- This closes a small gearbox on the wheel's side and carries the wheel's main bearing. 24,000 a year.
- Datum: wheel axis; z = 0 on the chassis wall, z into the gearbox, x toward the motor.
- Chassis wall: flat, 2.5 mm thick, with a 15 mm hole round the axis and a 4.4 mm wide upright slot at x = 12 for locating. M2.5 screws pass at (-8.5, ±8.5).
- Other housing half: from z = 5.5, 44 x 23 mm, beginning at x = -11.7. It has 1.7 mm dowel holes at (20.5, ±8.9) and pilots for 2.2 mm tapping screws at (28.4, ±7.8).
- Output gear: 7 mm journal from z = 0 to 4.6, inside a 10.6 mm recess. Its teeth begin at z = 1.5 and measure 16.9 mm over the tips.
- Fixed 2 mm pin at x = 12, ending at z = -0.5. The gear on it begins at z = 1.5 and measures 9.1 mm over the tips as far as the other half.
- Bearing load: 17 N running, 45 N in turns, 64 N standing, greased.

The face toward the wall has to be flat, so the two screw heads sink into counterbores 2.2 mm deep. Only a 4 mm peg stands out, 2 mm high, to enter the wall's slot. It sits on the pin's axis, and so gives the pin's end depth that the 1.2 mm floor lacks.

The main bearing is a ring that reaches into the gear's recess, up to z = 4.5, with a 7.1 mm bore and 9.8 mm outside. Placed there, it adds nothing to the gearbox's thickness. With lead-ins, about 3.9 mm of it bears, so 17 N gives 17 / (7 x 3.9) = 0.6 MPa, low enough for greased ABS against a plastic journal. Turns raise it to 45 / (7 x 3.9) = 1.6 MPa, but only for a second or two at slow speed. Standing, 64 N gives 2.3 MPa with nothing sliding, far below the 40 MPa or so at which ABS yields.

Two 1.6 mm dowels line up the halves, since the wheel's other bearing is in the far one. I mould it in ABS, with the inside and dowels in the core, and the peg and counterbores in the cavity.

CAD program (build123d, mm):

```python
"""Case cover."""

import math
from build123d import *

MODULE = 0.5
STAGES = ((9, 36, 0.4), (12, 36, 0.3), (16, 32, 0.1), (16, 32, 0.1))
PIN_X = MODULE * sum(STAGES[1][:2]) / 2
THIRD_GEAR_Z = (1.5, 6.2, 8.7)
OUTPUT_GEAR_Z = (1.5, 5.9)  # the widths keep the tooth roots under 45 MPa when stalled at 9 V
OUTPUT_WEB = 1.3
END_PLAY = 0.1
PIN_D = 2
PIN_Z = -0.5
PIN_END_PLAY = 0.3  # in the cover
BORE_PLAY = 0.1  # gears, wheel bearings and motor boss: no mesh opens by more than 0.15, at a contact ratio of 1.15 or more
PIN_PRESS = 0.03  # the gear pin in case and cover
LEAD_IN = 0.3
JOURNAL_D = 7
CASE_NOSE = 11.7
CASE_L = 44
CASE_W = 23
GEAR_ROOM_R = 9.9
CASE_WALL, CASE_CORNER_R, CASE_EDGE_R, CASE_FLOOR_R = 1.2, 2.5, 0.6, 0.4
CASE_SPLIT = 5.5
DRAFT, CORE_DRAFT = 0.6, 1
MOUNT_X, MOUNT_Y, MOUNT_HOLE = -8.5, 8.5, 2.9
CASE_SCREW_X, CASE_SCREW_Y = 28.4, 7.8
CASE_SCREW_SEAT = 2.2
CASE_SCREW_BOSS = 6.6
CASE_SCREW_BORE = 4.6
CASE_SCREW_HOLE = 2.4
DOWEL_X = 20.5
DOWEL_Y = 8.9
DOWEL_D = 1.6
DOWEL_H = 2
DOWEL_BOSS = 3.8
PEG_D, PEG_H = 4, 2
PIN_BOSS = 4.4
JOURNAL_BOSS = 9.8
JOURNAL_END = OUTPUT_GEAR_Z[1] - OUTPUT_WEB
ON_FLOOR = (Align.CENTER, Align.CENTER, Align.MIN)
HANGING = (Align.CENTER, Align.CENTER, Align.MAX)


def slope(degrees):
    return math.tan(math.radians(degrees))


def circles(part, radius, z):
    """The round edges of that radius at that height."""
    return [e for e in part.edges().filter_by(GeomType.CIRCLE) if abs(e.radius - radius) < 1e-3 and abs(e.arc_center.Z - z) < 1e-3]


def drafted(face, height, angle=DRAFT):
    """A prism along z that narrows away from its face; with a negative angle it widens."""
    with BuildPart() as prism:
        extrude(face, abs(height), dir=(0, 0, height))
        sides = [f for f in prism.faces() if abs(f.normal_at().Z) < 0.5]
        draft(sides, Plane((0, 0, face.center().Z), z_dir=(0, 0, height)), angle)
    return prism.part


def cored_hole(d, depth):
    """What a tapered core pin leaves, from its mouth at z = 0."""
    with BuildSketch() as mouth:
        Circle(d / 2)
    return drafted(mouth.sketch, depth)


def case_outline(grown=0.0):
    with BuildSketch() as outline:
        with Locations((CASE_L / 2 - CASE_NOSE, 0)):
            RectangleRounded(CASE_L + 2 * grown, CASE_W + 2 * grown, CASE_CORNER_R + grown)
    return outline.sketch


def gear_room():
    """Round about the output wheel, and narrowed by the bosses of dowels and screws."""
    half, end = GEAR_ROOM_R, CASE_L - CASE_NOSE - CASE_WALL
    boss_x, boss_y = CASE_SCREW_X - CASE_SCREW_BOSS / 2, CASE_SCREW_Y - CASE_SCREW_BOSS / 2
    dowel_x, dowel_y = (DOWEL_X - DOWEL_BOSS / 2, DOWEL_X + DOWEL_BOSS / 2), DOWEL_Y - DOWEL_BOSS / 2
    with BuildSketch() as room:
        with BuildLine():
            FilletPolyline((0, half), (dowel_x[0], half), (dowel_x[0], dowel_y), (dowel_x[1], dowel_y), (dowel_x[1], half),
                           (boss_x, half), (boss_x, boss_y), (end, boss_y), (end, 0), radius=1)
            CenterArc((0, 0), half, 90, 90)
            mirror(about=Plane.XZ)
        make_face()
    return room.sketch


def case_half(depth):
    """An open shell from the parting face down to that depth (negative) or up."""
    way, far = (1, -1) if depth > 0 else (-1, 0)
    with BuildPart() as half:
        add(drafted(Plane.XY.offset(CASE_SPLIT) * case_outline(), depth))
        fillet(half.edges().group_by(Axis.Z)[far], CASE_EDGE_R)
        with BuildPart(mode=Mode.SUBTRACT) as room:
            add(drafted(Plane.XY.offset(CASE_SPLIT) * gear_room(), depth - way * CASE_WALL, CORE_DRAFT))
            fillet(room.edges().group_by(Axis.Z)[far], CASE_FLOOR_R)
        with Locations((MOUNT_X, MOUNT_Y, CASE_SPLIT), (MOUNT_X, -MOUNT_Y, CASE_SPLIT)):
            add(cored_hole(MOUNT_HOLE, depth), mode=Mode.SUBTRACT)
    return half.part


seat, bearing = THIRD_GEAR_Z[0] - END_PLAY, JOURNAL_END - END_PLAY
bore_r, pin_r = (JOURNAL_D + BORE_PLAY) / 2, (PIN_D - PIN_PRESS) / 2
with BuildPart() as cover:
    add(case_half(-CASE_SPLIT))
    Cone(JOURNAL_BOSS / 2, JOURNAL_BOSS / 2 - bearing * slope(CORE_DRAFT), bearing, align=ON_FLOOR)  # the wheel's main bearing, greased: 0.6 MPa with 2 kg aboard
    Hole(bore_r)
    with Locations((PIN_X, 0, 0)):
        Cylinder(PIN_BOSS / 2, seat, align=ON_FLOOR)
        Cylinder(PEG_D / 2, PEG_H, align=HANGING)  # locates the gearmotor in the side wall
    with Locations((PIN_X, 0, seat)):
        Cylinder(pin_r, seat - PIN_Z + PIN_END_PLAY, align=HANGING, mode=Mode.SUBTRACT)
    with Locations((DOWEL_X, DOWEL_Y, CASE_SPLIT), (DOWEL_X, -DOWEL_Y, CASE_SPLIT)):
        Cylinder(DOWEL_D / 2, DOWEL_H, align=ON_FLOOR)
    with Locations((CASE_SCREW_X, CASE_SCREW_Y), (CASE_SCREW_X, -CASE_SCREW_Y)):
        Hole(CASE_SCREW_HOLE / 2)
        Cylinder(CASE_SCREW_BORE / 2, CASE_SCREW_SEAT, align=ON_FLOOR, mode=Mode.SUBTRACT)
    chamfer(circles(cover, bore_r, bearing) + circles(cover, pin_r, seat) + circles(cover, PEG_D / 2, -PEG_H)
            + circles(cover, DOWEL_D / 2, CASE_SPLIT + DOWEL_H), LEAD_IN)

result = cover.part
```
